Electrics sit just left of a 265 °C vacuum chamber, and this insulation stands between them, in the 48 mm from the chamber's stiffening hoops to a sheet partition. Measured back from its front edge and up from the chamber's axis, it fills 366.4 mm of depth and 195.9 mm both up and down, and lets these through: tubes of 12.7 mm at heights −147 and +10 mm and of 6.35 mm at +86 and +120 mm, all 328 mm back; three heater leads at 196 mm back, −177 mm; and two sensor tubes of 6.35 and 9.5 mm, 107 and 118 mm back, whose undersides reach −192 mm. Tubes and leads are in place first and three of the tubes turn forward outside it, so it comes in from the front and then moves sideways onto the hoops; bare heater terminals lie behind it, and one is needed for each of 600 ovens a year.

The openings follow from how the piece goes on. Three tubes turn forward outside it, so closed holes can't be threaded over them. Four slots, 18 mm wide and 47 mm deep, open at the rear edge instead, and the board slides back until the tubes lie in them. One width serves both tube sizes; fibre packing is to fill the rest.

The sensor tubes run close to the lower edge, so they get a notch there, 24 mm wide and 16 mm high, which passes over their ends in the last sideways move. The leads are flexible and go through a plain 20 mm hole.

Rigid ceramic fibre board stands the heat, carries itself between the hoops and, without foil, conducts nothing near the terminals. At 40 mm it leaves 8 mm to the partition, and loses about 0.08 × 0.366 × 0.392 × 200 ÷ 0.04 = 57 W toward the electrics.

It is sawn to size and routed, with no tool to buy.

The part in FreeCAD (millimetres):

```python
"""Left lagging, drawn lying on its outer face: x runs back from the front edge, y up from the chamber's axis, z from the partition's side to the hoops."""

import FreeCAD as App
import Part
from FreeCAD import Vector

T_BEAM = 1.9
T_WALL = 3.42
HEIGHT = 1110
CASTOR_HEIGHT = 100
CABINET_HEIGHT = 584
DECK = CASTOR_HEIGHT + CABINET_HEIGHT
TOP = CASTOR_HEIGHT + HEIGHT
AXIS_Z = (DECK + TOP) / 2
CABLE_HOLE = 20
LEADS_AT = (300, 770)
SENSORS_AT = (217, 760)
CHAMBER_DEPTH = 370
CHAMBER_HEIGHT = 345
MOUTH_Y = 77
WALL_Z = CHAMBER_HEIGHT / 2 + T_WALL
CHAMBER_END = MOUTH_Y + CHAMBER_DEPTH
RIB_HEIGHT = 20
WOOL = 40
WOOL_FRONT = 104
WOOL_END = CHAMBER_END + T_WALL + RIB_HEIGHT
WOOL_Z = WALL_Z + RIB_HEIGHT
SHELF_ZS = (824, 969)
PORT_Y = 432
PROBE_DIAMETER = 4
PROBE_GAP = 8  # between a shelf in the chamber and the temperature probe under it; it sets the height of the tube at +10
PROBE_Z = SHELF_ZS[1] - T_BEAM - PROBE_GAP - PROBE_DIAMETER / 2
GAUGE_Z = 1067
VENT_Z = 1033
VALVE_Z = 800
PIPE_SLOT, PIPE_SLOTS = (2 * (WOOL_END - PORT_Y) + 18, 18, 8), [(WOOL_END - WOOL_FRONT, z - AXIS_Z) for z in (VALVE_Z, PROBE_Z, VENT_Z, GAUGE_Z)]  # in the left lagging
LEADS_IN_WOOL = (LEADS_AT[0] - WOOL_FRONT, LEADS_AT[1] - AXIS_Z)
POCKET_NOTCH, POCKETS_IN_WOOL = (24, 32, 8), (SENSORS_AT[0] - WOOL_FRONT, -WOOL_Z)


def slab(width, height, radius, start, end, at):
    box = Part.makeBox(width, height, end - start, Vector(at[0] - width / 2, at[1] - height / 2, start))
    uprights = [e for e in box.Edges if abs(e.CenterOfMass.z - (start + end) / 2) < 1e-3]
    return box.makeFillet(radius, uprights)


board = Part.makeBox(WOOL_END - WOOL_FRONT, 2 * WOOL_Z, WOOL, Vector(0, -WOOL_Z, 0))
for at in PIPE_SLOTS:
    board = board.cut(slab(*PIPE_SLOT, 0, WOOL, at))
board = board.cut(Part.makeCylinder(CABLE_HOLE / 2, WOOL, Vector(*LEADS_IN_WOOL, 0)))
board = board.cut(slab(*POCKET_NOTCH, 0, WOOL, POCKETS_IN_WOOL))

result = board
Part.show(result)
```
